On the back of a patch panel's circuit board, a row of 24 wire terminals at 3.81 mm pitch needs an insulating body that guides wires and tool. Heights are from the board. Each terminal is a flat metal fork 0.4 mm thick and 2.8 wide, with 3.2 mm barbs at 4 mm; it enters from the board's side, its tip ends at 11.2 mm, and its slot is straight from 8.4 to 10 mm. An installer lays in twisted pairs of solid wire, 22 to 26 AWG and typically 0.9 mm over the insulation, then drives each wire home with a 110 tool that strikes with 150 N and trims the end. The fork's tip must stay open to a seating tool from above. A cover's edge runs 3.57 mm from the row's middle on one side. The part works indoors, in flame class V0, and 400,000 are made a year.

Polycarbonate V0 is tough enough for repeated blows, and in white it shows the wire colours. One moulding holds the whole row, 92.8 mm long. Its 6.4 mm base clears the cover by 0.37 mm.

Tall teeth, 14 mm high and pointed, part the two wires of a pair; the teeth between pairs stop at 13.2 mm. Each wire slot is 1.1 mm wide inside, with ribs at both faces that narrow it to 0.82 mm at the throat and 0.75 at the floor. They pinch the insulation, and so hold the wire before and after the blow. 22 AWG sets their gap: its copper alone is 0.64 mm thick. Ribs 0.6 mm apart at the floor would leave 0.03 mm too little where the wire comes to rest, so it would jam between them and might stop short of the floor. At 0.75 mm the copper passes with 0.1 mm to spare, and insulation of 0.9 mm is still pinched, by 0.15 mm at the floor and 0.08 at the throat.

The floor at 8.8 mm stops the wire in the straight part of the fork's slot. A ledge at the same level, about 1 mm wide, backs the tool's knife.

The pockets run right through, so the mould needs no slides. They are 2.9 x 0.7 mm below, where the barbs bite 0.1 mm a side, and 2.5 x 0.6 mm above for the seating tool.

The part in FreeCAD (millimetres):

```python
"""IDC block. A row of ways; a tall pointed tooth parts the wires of each pair. z = 0 stands on the board."""

from math import radians, tan

import FreeCAD as App
import Part
from FreeCAD import Vector

DRAFT = 0.5  # of the mouldings' tall walls
SLIP = 0.1
WAYS = 24
WAY_PITCH = 3.81
BLOCK_L, BASE_W, BASE_H, LEDGE_W, TEETH_W = 92.8, 6.4, 6, 6, 3.8  # the tool's knife trims the wire on the ledge
TALL_TOOTH, LOW_TOOTH, TIP_W, TIP_CHAMFER = 14, 13.2, 0.9, 0.6
WIRE_FLOOR, THROAT_Z = 8.8, 12.4
WIRE_ROOM, PINCH = (1.1, 2.8), (0.75, 0.82)  # ribs at both faces pinch the insulation, but pass 22 AWG copper: their gap at floor and throat
POCKET, POCKET_H, TIP_POCKET = (2.9, 0.7), 10, (2.5, 0.6)  # forks go in from below, the seating tool from above


def row(count, pitch):
    """Evenly spaced places about zero."""
    return [(i - (count - 1) / 2) * pitch for i in range(count)]


WAY_X = row(WAYS, WAY_PITCH)


def drafted(length, width, height):
    """Rectangular prism centred on z = 0, true to size there and narrowing upward by the draft."""
    x, y = length / 2, width / 2
    inset = height * tan(radians(DRAFT))
    wedge = Part.makeWedge(-x, 0, -y, -y + inset, -x + inset,
                           x, height, y, y - inset, x - inset)
    return wedge.rotated(Vector(0, 0, 0), Vector(1, 0, 0), 90)  # a wedge narrows along y


def centred(width, height, tip, root, xs=(0,)):
    """Rectangular prisms at xs, true to size at z = tip and widening by the draft toward z = root."""
    grow = 2 * abs(tip - root) * tan(radians(DRAFT))
    prism = drafted(width + grow, height + grow, abs(tip - root))
    if tip < root:
        prism = prism.rotated(Vector(0, 0, 0), Vector(1, 0, 0), 180)
    return Part.makeCompound([prism.translated(Vector(x, 0, root)) for x in xs])


def fork_pockets():
    """The forks' pockets run right through the IDC block, and narrow toward its teeth."""
    return centred(*POCKET, POCKET_H, 0, WAY_X).fuse(centred(*TIP_POCKET, TALL_TOOTH, POCKET_H, WAY_X))


def extruded(points, direction):
    """Prism on the closed outline through points."""
    return Part.Face(Part.makePolygon(points + points[:1])).extrude(direction)


side, half, throat = TEETH_W / 2, WAY_PITCH / 2, PINCH[1] / 2
way = [(-PINCH[0] / 2, WIRE_FLOOR), (PINCH[0] / 2, WIRE_FLOOR), (throat, THROAT_Z), (half - TIP_W / 2, TALL_TOOTH),
       (-WAY_PITCH, TALL_TOOTH), (-WAY_PITCH, LOW_TOOTH), (-throat - TIP_CHAMFER, LOW_TOOTH), (-throat, THROAT_Z)]

# the steps from base to ledge, and from ledge to teeth
step = [(LEDGE_W / 2, BASE_H), (BASE_W, BASE_H), (BASE_W, TALL_TOOTH), (side - TIP_CHAMFER, TALL_TOOTH),
        (side - SLIP / 2, THROAT_Z), (side, WIRE_FLOOR), (LEDGE_W / 2 - SLIP / 2, WIRE_FLOOR)]
steps = extruded([Vector(-BLOCK_L, y, z) for y, z in step], Vector(2 * BLOCK_L, 0, 0))

one_way = extruded([Vector(x, -BASE_W, z) for x, z in way], Vector(0, 2 * BASE_W, 0))
ways = Part.makeCompound([one_way.translated(Vector(x, 0, 0)) for x in WAY_X[0::2]])

block = drafted(BLOCK_L, BASE_W, TALL_TOOTH)
for cutter in (
    steps,
    steps.mirror(Vector(0, 0, 0), Vector(0, 1, 0)),
    ways,
    ways.mirror(Vector(0, 0, 0), Vector(1, 0, 0)),
    centred(*WIRE_ROOM, WIRE_FLOOR, TALL_TOOTH, WAY_X),
    fork_pockets(),
):
    block = block.cut(cutter)

result = block.removeSplitter()
Part.show(result)
```
